This is the front shell of an LC fibre plug. It enters the port, latches there and guides a sprung ferrule holder. Lengths run from its front face, heights from the axis, in mm.

- Port 4.69 square; shell 4.47 square. The adapter's sleeve boss enters 2.8 deep and needs a 3.1 bore.
- The adapter's shoulders catch the latch at 8.6, across 4.3. The latch is free once its catches drop from 4.2 to 3.35 high.
- Holder: hexagon 2.8 across flats, ending at 5.3, with a 45° front cone that must rest on a 2.4 circle at 3.4. It slides back 1.0 without turning.
- Rear body: nose 3.4 square at 6.3, 3.49 at 11.6; top key 0.7 wide; barbs 1.6 wide on the other three sides, 2.2 high, catching at 9.1. Its trigger reaches forward over the latch's tail, with its underside about 6.3 high from 12.7 to 13.2, and passes the finger's push to it.
- The latch bears 55.4 N when the cable is pulled, yet yields to a finger at 10 N, 500 times.
- −5 to 65 °C, sometimes humid; V-0; PEI can't be moulded here.
- 100,000 a year.

The latch has to be a strut under 55.4 N and a spring under a finger. Flame-retardant PA6 is tough enough to bend and can be injection-moulded in these walls. The blade is 0.95 mm thick and 2.3 wide, so plain compression is about 26 MPa. But the pull meets the catches about 0.8 mm above the middle of the blade's root. If the latch is free to rise, that adds about 135 MPa of bending, and even dry PA6 yields near 80. So it bears 55.4 N only where the port's roof holds it down. Free to rise, it yields at less than half of that, and a blade thick enough to do without the roof would be too stiff for the finger. The latch's top could be built up over the catches, between 7.2 and 10 mm from the front, until the gap under the roof is 0.2 mm at most. Further forward it would stiffen the blade, and further back it would foul the trigger. But the brief doesn't give the roof's height. Too low a build-up lets the latch rise, and too high a one holds the catches down, partly off the port's shoulders. So I have left the top at 4.6 to 5.2 mm above the axis there, and the 55.4 N isn't met in every port. The lead engineer must choose before the mould is cut: either settle which ports the plug is for, so that their roofs can be measured and the build-up drawn to suit, or accept a weaker hold where the roof is higher. Hot and damp nylon is much weaker, and I don't expect the full load to hold there. The blade rises at 11 degrees, which leaves it room to drop before it meets the shell.

Inside, a 45-degree seat centres the holder, and a hexagon pocket 2.95 across flats stops it turning. Behind that, two slits and the keyway free three walls about 0.5 mm thick. They spring over the barbs, which drop into 1.0 × 1.7 mm windows.

The mould's halves form latch and side windows; slides form the front bore, the rear socket and the underside. The gate sits in a recess 0.25 mm deep, so its stub can't rub on the port's floor.

The part in CadQuery (millimetres):

```python
"""LC housing."""

from math import cos, radians, tan
import cadquery as cq

FRAME = 4.47
FRAME_R = 0.4
MOUTH_D = 3.1
MOUTH_L = 3.1
CATCH_X, EARS_W, LATCH_W = 8.6, 4.3, 2.3
HOUSING_L, KEY_X, KEY_END, KEY_TOP = 11.5, 1.3, 3.0, 3.3
ROOT_X, ROOT_Y, LATCH_T, LATCH_ANGLE = 3.7, 2.45, 0.95, 11
LATCH = [(ROOT_X, 0), (10.8, 0), (12.1, 0.55), (13.1, 0.55), (13.1, 1.9), (12.7, 2.0), (12.4, 1.6), (7.2, 1.5), (6.5, LATCH_T)]
EAR = [(6.6, 0), (CATCH_X, 0), (CATCH_X, 0.8), (7.4, 0.75), (6.6, 0.35)]
WINDOW_X, WINDOW_L, WINDOW_W = 8.1, 1.0, 1.7
CATCH_SIDES = (90, 180, 270)  # a window in each side, and one in the underside
SLIT_Z, SLIT_W, KEYWAY_W = 1.5, 0.35, 0.8  # free the three walls as snap arms
SEAT_X, SEAT_D, SEAT_L, POCKET_AF, SOCKET, SOCKET_R = 3.4, 2.4, 0.25, 2.95, 3.45, 0.25
GATE_X, GATE_L, GATE_W, GATE_SINK = 2.5, 1.0, 1.4, 0.25  # keeps the gate's stub off the port's floor
HEX_END = 5.3
SNAP_PLAY = 0.1
SOCKET_X = HEX_END + SNAP_PLAY


def across(x):
    return cq.Workplane("YZ", origin=(x, 0, 0))


def on_latch(points):
    return [(x, ROOT_Y + (x - ROOT_X) * tan(radians(LATCH_ANGLE)) + h) for x, h in points]


def lc_socket():
    """Room in the housing for the rear body's nose and its key."""
    profile = cq.Sketch().rect(SOCKET, SOCKET).vertices().fillet(SOCKET_R)
    socket = across(SOCKET_X).placeSketch(profile).extrude(HOUSING_L, taper=-0.5)
    keyway = across(SOCKET_X).center(FRAME / 4, 0).rect(FRAME / 2, KEYWAY_W).extrude(HOUSING_L)
    return socket.union(keyway)


pocket_x = SEAT_X + SEAT_L
housing = (
    cq.Workplane("YZ")
    .rect(FRAME, FRAME)
    .extrude(HOUSING_L)
    .edges("|X")
    .fillet(FRAME_R)
    .faces("<X")
    .edges()
    .chamfer(0.2)
)

# Key and latch arm
outline = [(KEY_X, FRAME / 2), (ROOT_X, FRAME / 2), *on_latch(LATCH), (KEY_END, KEY_TOP), (KEY_X, KEY_TOP)]
arm = (
    cq.Sketch()
    .polygon(outline + outline[:1])
    .vertices(cq.selectors.BoxSelector((0, ROOT_Y - 0.1, -1), (20, 10, 1)))
    .fillet(0.2)
)
housing = housing.union(cq.Workplane("XY").placeSketch(arm).extrude(LATCH_W / 2, both=True))
ears = cq.Workplane("XY").polyline(on_latch(EAR)).close().extrude(EARS_W / 2, both=True)
housing = housing.union(ears)

# Mouth, and the holder's conical seat and hexagon pocket
mouth = (
    cq.Workplane("XY")
    .polyline([
        (0, 0), (0, MOUTH_D / 2 + 0.1), (0.1, MOUTH_D / 2), (MOUTH_L, MOUTH_D / 2), (MOUTH_L, SEAT_D / 2), (SEAT_X, SEAT_D / 2),
        (pocket_x, SEAT_D / 2 + SEAT_L), (pocket_x, 0),
    ])
    .close()
    .revolve(360, (0, 0, 0), (1, 0, 0))
)
pocket = across(pocket_x).polygon(6, POCKET_AF / cos(radians(30))).extrude(HOUSING_L)
housing = housing.cut(mouth).cut(pocket)

# Socket, snap arms and windows for the rear body
housing = housing.cut(lc_socket())
slit_z = SLIT_Z + SLIT_W / 2
slits = (
    across(SOCKET_X)
    .pushPoints([(-FRAME / 2, -slit_z), (-FRAME / 2, slit_z)])
    .rect(FRAME - 2 * SLIT_Z, SLIT_W)
    .extrude(HOUSING_L)
)
housing = housing.cut(slits)
window = across(WINDOW_X).center(FRAME / 4, 0).rect(FRAME / 2, WINDOW_W).extrude(WINDOW_L)
for side in CATCH_SIDES:
    housing = housing.cut(window.rotate((0, 0, 0), (1, 0, 0), side))

# Gate recess
gate = cq.Workplane("XY").box(GATE_L, 2 * GATE_SINK, GATE_W).translate((GATE_X + GATE_L / 2, -FRAME / 2, 0))
housing = housing.cut(gate)

result = housing
```
